- Job: the backbone of one side of a small tracked chassis, running in the track's middle plane.
- Datum: y runs rearward from the front wheel's axis. Heights count from that same axis, which is also the beam's.
- A bar 32 mm high and 15 mm thick slides in at the front, reaching y = 300. Its top stands 17.8 mm above the axis. At 17 mm of rearward travel, a lug on it must stop against the beam's end at y = 147.
- Two M8 screws press the bar upward from below, at y = 204 and 268.
- Pivot pins 24.9 mm in diameter cross the axis at y = 343.5 and 577.5.
- Roller supports are fixed below at y = 168 and 753. A drive support is fixed on top from y = 738 to 778.
- Pivoting parts leave 17 mm each side of the middle plane.
- Load: 730 N at mid-span, carried only at y = 0 and 753.
- Outdoors, in mud. 100 a year.

The sliding bar settles the section. Rectangular tube, 40 x 20 with a 2 mm wall, is 36 x 16 mm inside, so the 32 x 15 bar enters with room for the screws to lift it. Outside, it stays 10 mm from the middle plane, within the 17 allowed.

I stand the tube on edge for bending. At the front pivot pin the moment is 365 N × 343.5 mm = 125 N m. With the pin's hole taken out, the modulus is 1,765 mm³ and the stress 71 MPa, well below the 355 MPa yield of S355.

The tube is sawn 631 mm long, from y = 147 to 778. The front cut is the bar's stop, and the rear cut ends flush with the drive support. A jig places two 25 mm cross holes, which give the pins 0.1 mm of play for welding. Two 9 mm holes go through the bottom wall only, clear of the M8 screws. The tube's seam is laid on that bottom face, away from the upper corners where the bar bears.

The part in CadQuery (millimetres):

```python
"""Side beam. Z runs rearward along the beam's axis from the front cut: z = 0 is the brief's y = 147.

Its +Y face is the bottom, where the M8 gib screws come in and the tube's seam is laid.
"""

import cadquery as cq

FRONT_ROLLER_Y, ROLLER_PITCH = 168, 117
BOGIE_YS = (FRONT_ROLLER_Y + 1.5 * ROLLER_PITCH, FRONT_ROLLER_Y + 3.5 * ROLLER_PITCH)
TUBE_H, TUBE_W, TUBE_WALL, TUBE_R = 40, 20, 2, 4  # height, width, wall, outer corner radius
BEAM_FROM, BEAM_TO = 147, 778
BIG_HOLE = 25
GIB_YS = (204, 268)
GIB_HOLE = 9


def frame_tube(length, holes=(), wall=TUBE_WALL):
    """A length of tube along Z, with (diameter, z) holes through both wide faces."""
    bore = (
        cq.Workplane("XY")
        .rect(TUBE_W - 2 * wall, TUBE_H - 2 * wall)
        .extrude(length)
        .edges("|Z")
        .fillet(TUBE_R - wall)
    )
    tube = cq.Workplane("XY").rect(TUBE_W, TUBE_H).extrude(length).edges("|Z").fillet(TUBE_R).cut(bore)
    for d, z in holes:
        tube = tube.cut(cq.Workplane("YZ").center(0, z).circle(d / 2).extrude(TUBE_W, both=True))
    return tube


BEAM_HOLES = [(BIG_HOLE, y - BEAM_FROM) for y in BOGIE_YS]

tube = frame_tube(BEAM_TO - BEAM_FROM, BEAM_HOLES)
gib_holes = (
    cq.Workplane("XZ", origin=(0, TUBE_H / 2, 0))
    .pushPoints([(0, y - BEAM_FROM) for y in GIB_YS])
    .circle(GIB_HOLE / 2)
    .extrude(TUBE_H / 2)
)

result = tube.cut(gib_holes)
```
